If someone knocks the camera head of our inspection crawler, the small gearmotors inside must not be damaged. Their pinions are to slip at 0.3 N m. Your part sits on the motor's shaft and carries the pinion.

Heights are from the motor's front face. The shaft is 3 mm, ends at 10, and has a flat 0.5 deep from 2 upward; a 5 mm boss round it is 1.5 high. The steel pinion has a 5 mm bore, runs from 7.6 to 10.2 and measures 7.75 across its tooth roots. Disc springs with a 5.2 mm bore press on its motor side with 530 N, and an adjusting nut 3.2 wide, M5 x 0.5, loads them. A cover closes the space at 11.2.

Greased, in dry gas. 120 a year.

The pinion is squeezed between the springs and a flange at the hub's far end. With greased friction near 0.1, the flange's rubbing radius of 3 mm and the springs' 2.6 give 530 × 0.1 × 5.6 = 0.3 N m, as asked.

The flange is 7 mm across, so it stays inside the roots of the teeth, and 0.7 thick, which ends the hub at 10.9, under the cover. The springs load its root with about 48 MPa in shear.

The body is 5 mm across and starts at 2.2, clear of the motor's boss. Its first 3.8 mm carry the fine thread, so the slip can be set on the bench in small steps.

A D-shaped bore takes the drive from the shaft's flat. It is 0.06 mm over size, for a retaining compound. Phosphor bronze slides well on steel, and the piece is turned from bar, then broached.

The model, in CadQuery:

```python
"""Clutch hub. Threaded for the collar; the motor's flat drives its D bore."""

import math

import cadquery as cq

LEAD_SMALL = 0.3
BOND = 0.03
RUN = 0.04
SHAFT_FLAT = 0.5
HEAD_MOTOR = dict(d=16, box=26.5, can=17, encoder=3, boss=(5, 1.5), shaft=(3, 10), pcd=11, holes=2, thread=2, deep=3.5)  # four stages
CLUTCH_Z = 2.2
CLUTCH_D = 5
CLUTCH_COLLAR = (10, 3.2)
DISC_SPRING, DISC_SPRING_H = (5.2, 10, 0.5), 0.6  # DIN 2093 A 10, 0.75 high when free; two nested pairs in series give 530 N
PINION_W, CLUTCH_FLANGE = 2.6, (7, 0.7)
SPRING_PAIR_H = DISC_SPRING_H + DISC_SPRING[2]
PINION_Z = CLUTCH_Z + CLUTCH_COLLAR[1] + 2 * SPRING_PAIR_H


def flatted(d, flat):
    """A circle with a flat on +x, so far from its centre."""
    half = math.sqrt((d / 2) ** 2 - flat**2)
    return (
        cq.Workplane("XY")
        .moveTo(flat, -half)
        .lineTo(flat, half)
        .threePointArc((-d / 2, 0), (flat, -half))
        .close()
    )


def clutch_bore():
    shaft = HEAD_MOTOR["shaft"][0]
    return flatted(shaft + 2 * BOND, shaft / 2 - SHAFT_FLAT + BOND)


(flange_d, flange_t), face = CLUTCH_FLANGE, PINION_Z + PINION_W
hub = (
    cq.Workplane("XY", origin=(0, 0, CLUTCH_Z))
    .circle((CLUTCH_D - RUN) / 2)
    .extrude(face - CLUTCH_Z)
    .faces("<Z")
    .edges()
    .chamfer(LEAD_SMALL)
)
flange = cq.Workplane("XY", origin=(0, 0, face)).circle(flange_d / 2).extrude(flange_t)
hub = hub.union(flange).cut(clutch_bore().extrude(face + flange_t))

result = hub
```
